An optical encoder needs its lamp held under the spinning code disc. Take the lamp's axis and the bracket's seat as datum; the shaft axis lies at x = +17.

- Lamp: 7 mm diameter, 5.2 mm high with its lens, two 0.5 mm leads 2.54 mm apart underneath.
- Disc: 40 mm diameter, underside 8.1 mm above the seat, turning at up to 4500 rpm.
- Hub: 20 mm diameter, turning on the shaft axis.
- Bracket seat: flat from x = -17.1 to -6.8, with an M3 thread at x = -10 and a 2 mm hole, 3 mm deep, at x = -14.5. Under the lamp itself there is no seat, only 3.5 mm of room for wires.
- The round 6.4 mm beam must span a 4.6 mm square mask from side to side.
- Temperature up to about 90 °C; the only load is the lamp's weight.
- 50,000 a year.

The lamp has to hang inward of its seat, because the disc covers the place where a screw would otherwise go. A 2 mm plate, 7 mm wide, reaches from the seat to a tower round the lamp. The M3 screw at x = -10 lies outside the disc's edge and can be reached from above.

The tower is 7 mm high and the lamp stands on a 2 mm floor. The lens therefore tops out at 7.2 mm, 0.9 mm under the disc. The tower's bore is 0.1 to 0.2 mm wider than the lamp, so the lamp is glued in; loose, it could slide up against the disc. The tower's 5.1 mm radius leaves 1.9 mm to the hub. Both leads pass through one 3.2 mm hole.

A 1.9 mm peg in the bracket's hole stops the holder turning as the screw is tightened. Its slight play is harmless, since the beam is 1.8 mm wider than the mask from side to side; only the mask's extreme corners lie outside it. PBT-GF30 holds its shape at 90 °C, and the piece moulds without slides, parted on its underside.

The part in OpenSCAD (millimetres):

```openscad
// Lamp holder. Holds the lamp under the disc's tracks; drawn about the lamp, with screw and peg toward -X.

$fn = 96;

M3_CLEAR = 3.4;
TRACK_R = 17;
HOLDER_T = 2;
HOLDER_W = 7;
TOWER_D = 10.2;
TOWER_H = 7;
HOLDER_SCREW_R = 27;
HOLDER_PEG_R = 31.5;
PEG_D = 1.9;
PEG_L = 2;
LAMP_D = 7;

TAPER = 1;
LAMP_TAPER = 0.7;
PEG_CHAMFER = 0.3;
eps = 0.01;

screw = [TRACK_R - HOLDER_SCREW_R, 0];
peg = [TRACK_R - HOLDER_PEG_R, 0];

// Round boss, d across at its base and narrowing upward
module boss(d, h) {
    cylinder(h = h, r1 = d / 2, r2 = d / 2 - h * tan(TAPER));
}

module arm() {
    hull()
        for (x = [peg[0] + 1, 0])
            translate([x, 0, 0]) boss(HOLDER_W, HOLDER_T);
}

// Peg below z = 0, with a chamfered tip and a root inside the arm
module peg_pin() {
    tip_r = PEG_D / 2 - PEG_L * tan(TAPER);
    rotate_extrude()
        polygon([
            [0, -PEG_L],
            [tip_r - PEG_CHAMFER, -PEG_L],
            [tip_r + PEG_CHAMFER * sin(TAPER), -PEG_L + PEG_CHAMFER * cos(TAPER)],
            [PEG_D / 2, 0],
            [PEG_D / 2, HOLDER_T / 2],
            [0, HOLDER_T / 2]
        ]);
}

// Lamp pocket, narrowing downward from the top of the tower
module lamp_pocket() {
    r = (LAMP_D + 0.2) / 2;
    depth = TOWER_H - HOLDER_T;
    translate([0, 0, HOLDER_T])
        cylinder(h = depth + eps,
                 r1 = r - depth * tan(LAMP_TAPER),
                 r2 = r + eps * tan(LAMP_TAPER));
}

difference() {
    union() {
        arm();
        boss(TOWER_D, TOWER_H);
        translate(peg) peg_pin();
    }
    lamp_pocket();
    for (p = [[0, 0], screw])
        translate([p[0], p[1], -1])
            cylinder(h = HOLDER_T + 2, r = M3_CLEAR / 2 - 0.1);
}
```
